- Body of a robot's two-jaw gripper: it hangs from the wrist and houses the grip motor.
- Datum: centre of the wrist flange's face; y is the way the jaws open, z away from the wrist.
- Flange: 63 mm across, 16 mm spigot 3.5 long, central M8 thread, two 6 mm dowels at y ±25 standing 4 mm proud. The M8 screw has a 27 mm washer, 3 mm thick.
- Two side plates, 80 mm apart inside, carry the jaws. M4 screws at y ±16, z 14 and y ±46, z 58. Pivot screw tips (M6) at y ±34, z 36.
- The tips of other pivot screws stand in below, from z 85.
- Motor shaft: across, at y −34, z 36, with a 30 mm hub that reaches 3 mm into the tube's wall from outside and is pressed on last. The motor goes in from the end, shaft fitted. Its face lies against the wall, and that side plate's two M4 screws at negative y pass through the wall into its threads.
- Load: 5 kg held 240 mm from the flange; 15 N m twist.
- 20 a year.

A motor inside, a plate on each side and a flange on top suggest a square tube. An 80 mm tube sets the plates' spacing and ends 5 mm short of the lower pivot screws. It is sawn 110 mm long from 6061-T6 with 4 mm walls, which are enough for M4 threads.

The spigot hole centres the tube. Both dowels therefore stand in slots, 7 mm long toward the centre and 6.02 wide, so their spacing can vary while the flanks carry twist. At 15 N m each dowel presses with 300 N, or 12.5 MPa on the wall.

One M8 screw holds the gripper. Its 13 mm head would slip through the 16 mm spigot hole, so it clamps the wall under the 27 mm washer, which goes in from the tube's end. The screw and its key come through a 15 mm hole opposite. A 16 mm wide way runs from the tube's end to a 31.5 mm hole, so the motor slides in with its shaft in place.

CAD program (CadQuery, mm):

```python
"""Gripper tube. Here z points toward the wrist, so the brief's z 36 is -36; the motor's hub is on the +x side."""

import cadquery as cq

DOWEL_SLOT = (7, 6.02)  # points at the joint's axis: its flanks take the torque, and its length the scatter of the pitch
FLANGE_SPIGOT = 16
FLANGE_DOWELS = [(0, -25), (0, 25)]
TUBE = 80
TUBE_WALL = 4
TUBE_L = 110
GEAR_MODULE = 2
GEAR_TEETH = 34
SECTOR_Y, SECTOR_Z = GEAR_MODULE * GEAR_TEETH / 2, -36
FRAME_SCREWS = [(s * y, z) for s in (-1, 1) for y, z in ((16, -14), (46, -58))]
GRIP_HUB_D = 30
SHAFT_SLOT = 16
CLEAR = {3: 3.4, 4: 4.5, 5: 5.5, 6: 6.6, 8: 9}
SIDES = (-1, 1)


def block(x, y, z):
    """A box between two values of each coordinate."""
    return cq.Workplane(origin=(x[0], y[0], z[0])).box(x[1] - x[0], y[1] - y[0], z[1] - z[0], centered=False)


def side_drill(s, y, z, d):
    """A cutter through the wall on side s."""
    return cq.Workplane("YZ", origin=(s * TUBE / 2, y, z)).circle(d / 2).extrude(-s * TUBE_WALL)


outer = block((-TUBE / 2, TUBE / 2), (-TUBE_L / 2, TUBE_L / 2), (-TUBE, 0)).edges("|Y").fillet(5)
inner = block(
    (TUBE_WALL - TUBE / 2, TUBE / 2 - TUBE_WALL), (-TUBE_L / 2, TUBE_L / 2), (TUBE_WALL - TUBE, -TUBE_WALL)
).edges("|Y").fillet(1)
tube = outer.cut(inner)

tube = tube.cut(cq.Workplane().circle(FLANGE_SPIGOT / 2).extrude(-TUBE_WALL))
# the spigot centres the tube, so both dowels stand in slots
tube = tube.cut(cq.Workplane().pushPoints(FLANGE_DOWELS).slot2D(*DOWEL_SLOT, angle=90).extrude(-TUBE_WALL))
# the central screw and its key pass here
tube = tube.cut(cq.Workplane(origin=(0, 0, -TUBE)).circle(15 / 2).extrude(TUBE_WALL))
# the motor slides in along it
tube = tube.cut(
    block(
        (TUBE / 2 - TUBE_WALL, TUBE / 2),
        (-TUBE_L / 2, -SECTOR_Y),
        (SECTOR_Z - SHAFT_SLOT / 2, SECTOR_Z + SHAFT_SLOT / 2),
    )
)
for s in SIDES:
    for y, z in FRAME_SCREWS:
        tube = tube.cut(side_drill(s, y, z, CLEAR[4] if s > 0 > y else 4))
    for y in (-SECTOR_Y, SECTOR_Y):
        tube = tube.cut(side_drill(s, y, SECTOR_Z, GRIP_HUB_D + 1.5 if s > 0 > y else 7))

result = tube
```
